- Job: ties together the two rear frame rails of a walk-behind tiller, at the point where a short leg stands under each rail.
- Rails: 40 mm square mild steel tube with 1.2 mm walls, level and parallel. Their axes are 500 mm apart, so their inner faces are 460 mm apart.
- Legs: one under each rail at this same station, with its foot 88 mm below the rails' axes.
- Load: if the cart drops off a ledge, one leg can take 1,000 N, half the machine's weight, and 500 N sideways at its foot.
- Environment: rain and mud; painted together with the frame.
- Quantity: 20 a year.

The sideways 500 N on a leg's foot, 88 mm below the rails, twists the rail with 44 N·m, and this bar has to hold it straight. A 25 mm square tube with 1.2 mm walls and rounded corners has a section modulus of about 820 mm³, so it sees some 54 MPa. That is far below the yield of S235.

The bar is narrower than the 40 mm rails. Its ends therefore land on the flat of each rail's side, with 7.5 mm left above and below for the weld. Both ends are cut square at 460 mm, so one saw setting makes the part and it needs no drilling.

The part in FreeCAD (millimetres):

```python
"""Tray bar."""

import FreeCAD as App
import Part
from FreeCAD import Vector

RAIL_Y = 250
TRAY_SIDE_H = 40

# along Z
w, h, wall = 25, 25, 1.2
length = 2 * RAIL_Y - TRAY_SIDE_H


def rounded_bar(w, h, radius):
    bar = Part.makeBox(w, h, length, Vector(-w / 2, -h / 2, 0))
    corners = [e for e in bar.Edges if e.BoundBox.ZLength > length / 2]
    return bar.makeFillet(radius, corners)


outer = rounded_bar(w, h, 2 * wall)
inner = rounded_bar(w - 2 * wall, h - 2 * wall, wall)

result = outer.cut(inner)
Part.show(result)
```
